In a hydraulic power unit, oil returns hot and full of air at one end of the tank and is drawn off at the other. Something must stop it taking the short way. Datum: the tank's outer floor and its long centreline.

- Tank: folded from 6 mm sheet, 788 mm wide and 1,388 mm long inside. The bend between floor and wall has an inside radius of 8 mm.
- Oil: 400 L, standing about 370 mm above the datum.
- Return 450 mm to one side of the part, suction 620 mm to the other; flow up to 140 L/min.
- The whole floor must be reachable for cleaning from one opening in the end wall on the suction side. It is 300 mm across; its centre lies 220 mm above the datum and 60 mm off the centreline, toward the wall that carries the part.
- Permanently fixed; always in oil. 12 a year.

A full-width wall would lengthen the oil's path but shut half the floor off from the cleaning opening. I make the baffle 500 mm wide, standing against one side wall. The oil must go round or over it, and the 288 mm left open lets a long-handled scraper through to the far end, which an arm alone cannot reach. A straight scraper will not do: the opening ends 90 mm past the centreline and the baffle 106 mm, so the floor behind the baffle, about a third of the whole, would be missed. The blade must hang about 320 mm below the handle. That is more than the opening's 300 mm, so it is fed in end first, with the handle held sideways outside, and turned down inside the tank. It then goes in through the gap, and the handle swings across over the baffle's top.

Its top is at 300 mm, about 70 mm under the surface, so warm, foamy oil passes over slowly and releases its air. The lower corner at the wall is cut off by 40 × 40 mm. That clears the tank's bend and lets oil drain through when the tank is emptied. The free upper corner is rounded to 20 mm, for the hands that clean there.

It is laser-cut from 6 mm S235, the same as the tank, and welded to floor and wall. It stays unpainted, because paint could flake into the oil.

The model, in build123d:

```python
"""Tank baffle. Stands between return and suction; one side stays open, so that all of the floor can be reached.

Drawn lying flat: X runs across the tank from its centreline, Y runs up from its outer floor.
"""

import math
from build123d import *

TANK = (800, 1400, 440)
TANK_T = 6
BAFFLE = (500, 300)


def closed(stations):
    """A face from (start, middle, end) arcs and lone points, with straight lines between them."""
    with BuildSketch() as sketch:
        with BuildLine():
            for here, after in zip(stations, [*stations[1:], stations[0]]):
                if len(here) == 3:
                    ThreePointArc(*here)
                if (after[0] - here[-1]).length > 1e-6:
                    Line(here[-1], after[0])
        make_face()
    return sketch.sketch if sketch.sketch.faces()[0].normal_at().Z > 0 else Sketch([-sketch.sketch.faces()[0]])


def outline(*points):
    """A polygon of (x, y) or (x, y, corner radius)."""
    spots, stations = [Vector(*tuple(p)[:2]) for p in points], []
    for k, (point, spot) in enumerate(zip(points, spots)):
        radius = tuple(point)[2] if len(tuple(point)) > 2 else 0
        back, on = (spots[k - 1] - spot).normalized(), (spots[(k + 1) % len(spots)] - spot).normalized()
        half = math.radians(back.get_angle(on)) / 2
        run, rise = radius / math.tan(half), radius / math.sin(half) - radius
        stations.append((spot + back * run, spot + (back + on).normalized() * rise, spot + on * run) if radius else (spot,))
    return closed(stations)


def slab(sketch, thickness, start=0, mode=Mode.ADD):
    extrude(Pos(0, 0, start) * sketch, thickness, dir=(0, 0, 1), mode=mode)


(width, high), wall = BAFFLE, TANK_T - TANK[0] / 2
with BuildPart() as baffle:
    slab(outline((wall + 40, TANK_T), (wall + width, TANK_T), (wall + width, high, 20), (wall, high), (wall, TANK_T + 40)), TANK_T)

result = baffle.part
```
